To tension the belt of a linear axis, two M5 screws, ±18.5 mm from the middle, pull the idler's slider toward this piece, which must pass up to 2,300 N into the end of the beam. It sits in the beam's open channel, 50 mm wide above a ledge 12 mm below the screws' axes and 46 wide below it, with a floor 26 below the axes that has a central slot for an M8 nut. The slider ends 29 mm inside the beam, and a cover leaves 3.2 mm of room outside the beam's end; 200 a year.

The force has to reach the beam's end face, so the block has two ears there, 3 mm thick to fit under the cover and reaching ±30 mm. Each overlaps the channel's side by up to 5 mm over a height of 19.8. At 1,150 N an ear, with a 2.7 mm lever, its root bends at about 105 MPa, which 6061-T6 takes.

The body is 49.6 wide and 25 long, leaving 4 mm to the slider for later tensioning. A keel 26 wide stands on the channel's floor. An M8 screw through it clamps the block down, with its head sunk in a pocket. The M5 heads lie in counterbores 5.5 deep, so the cover closes over them.

At this volume I mill it from bar.

CAD program (FreeCAD, mm):

```python
"""Reaction block."""

import math
import FreeCAD as App
import Part
from FreeCAD import Vector

LEFT = Vector(-1, 0, 0)
RIGHT = Vector(1, 0, 0)
DOWN = Vector(0, 0, -1)
UP = Vector(0, 0, 1)
BOTH = (-1, 1)
LEAD = 0.3  # lead-in at the mouths of holes


def mirrored(half):
    """The whole outline from its right half."""
    return half + [(-u, v, r) for u, v, r in reversed(half)]


def rectangle(u0, u1, v0, v1, r=0):
    return [(u0, v0, r), (u1, v0, r), (u1, v1, r), (u0, v1, r)]


AXIS_UP = 74
CHANNEL_HALF = 25
FLOOR_UP = 48
LEDGE_UP = 62
SLIDE_PLAY = 0.2
SLIDER_HALF = CHANNEL_HALF - SLIDE_PLAY
SLIDER_TOP = 14
POCKET_HALF = 12.5
REACTION_L = 25
FORK_R = 4.5
POCKET_FLOOR = -5
KEEL_HALF = 13
KEEL_Z, SLIDER_LOW = FLOOR_UP - AXIS_UP, LEDGE_UP - AXIS_UP + SLIDE_PLAY
TENSION_Y = 18.5
TENSION_CBORE = (9.5, 5.5)
REACTION_LOCK_X = -13
EAR_T, EAR_HALF, EAR_TOP = 3, 30, 8  # the ears bear on the beam's end inside the cap
REACTION_KEEL = [(KEEL_HALF, KEEL_Z, 1), (KEEL_HALF, SLIDER_LOW, 5.5)]
REACTION_OUTLINE = mirrored([*REACTION_KEEL, (SLIDER_HALF, SLIDER_LOW, 0), (SLIDER_HALF, SLIDER_TOP, 0)])
EAR_OUTLINE = mirrored([*REACTION_KEEL, (EAR_HALF, SLIDER_LOW, 2), (EAR_HALF, EAR_TOP, 2), (SLIDER_HALF, SLIDER_TOP, 0)])
REACTION_POCKET = rectangle(-REACTION_L - 10, -2, -POCKET_HALF, POCKET_HALF, FORK_R)
YZ = App.Placement(Vector(0, 0, 0), App.Rotation(Vector(1, 1, 1), 120))  # u along y, v along z


def outline(corners, plane):
    """A face on the plane, with each corner rounded by its radius."""
    points = [Vector(u, v, 0) for u, v, _ in corners]
    bends = []
    for i, (_, _, r) in enumerate(corners):
        p = points[i]
        if not r:
            bends.append((p,))
            continue
        a = (points[i - 1] - p).normalize()
        b = (points[(i + 1) % len(points)] - p).normalize()
        half = a.getAngle(b) / 2
        setback = r / math.tan(half)
        middle = p + (a + b).normalize() * (r / math.sin(half) - r)
        bends.append((p + a * setback, middle, p + b * setback))
    edges = []
    for i, bend in enumerate(bends):
        edges.append(Part.LineSegment(bends[i - 1][-1], bend[0]).toShape())
        if len(bend) == 3:
            edges.append(Part.Arc(*bend).toShape())
    face = Part.Face(Part.Wire(edges))
    face.Placement = plane
    return face


def bore(mouth, way, d, depth, lead=LEAD):
    """A flat-bottomed bore with a chamfered mouth, which looks toward way."""
    cylinder = Part.makeCylinder(d / 2, depth, mouth, way * -1)
    return cylinder.fuse(Part.makeCone(d / 2 + lead, d / 2, lead, mouth, way * -1))


block = outline(REACTION_OUTLINE, YZ).extrude(LEFT * REACTION_L)
block = block.fuse(outline(EAR_OUTLINE, YZ).extrude(RIGHT * EAR_T)).removeSplitter()
pocket_top = App.Placement(Vector(0, 0, SLIDER_TOP), App.Rotation())
block = block.cut(outline(REACTION_POCKET, pocket_top).extrude(DOWN * (SLIDER_TOP - POCKET_FLOOR)))

# tension screws
for side in BOTH:
    mouth = Vector(EAR_T, side * TENSION_Y, 0)
    block = block.cut(bore(mouth, RIGHT, *TENSION_CBORE))
    block = block.cut(Part.makeCylinder(5.5 / 2, EAR_T + REACTION_L, mouth, LEFT))

# lock screw
block = block.cut(bore(Vector(REACTION_LOCK_X, 0, POCKET_FLOOR), UP, 8.5, POCKET_FLOOR - KEEL_Z))

result = block.removeSplitter()
Part.show(result)
```
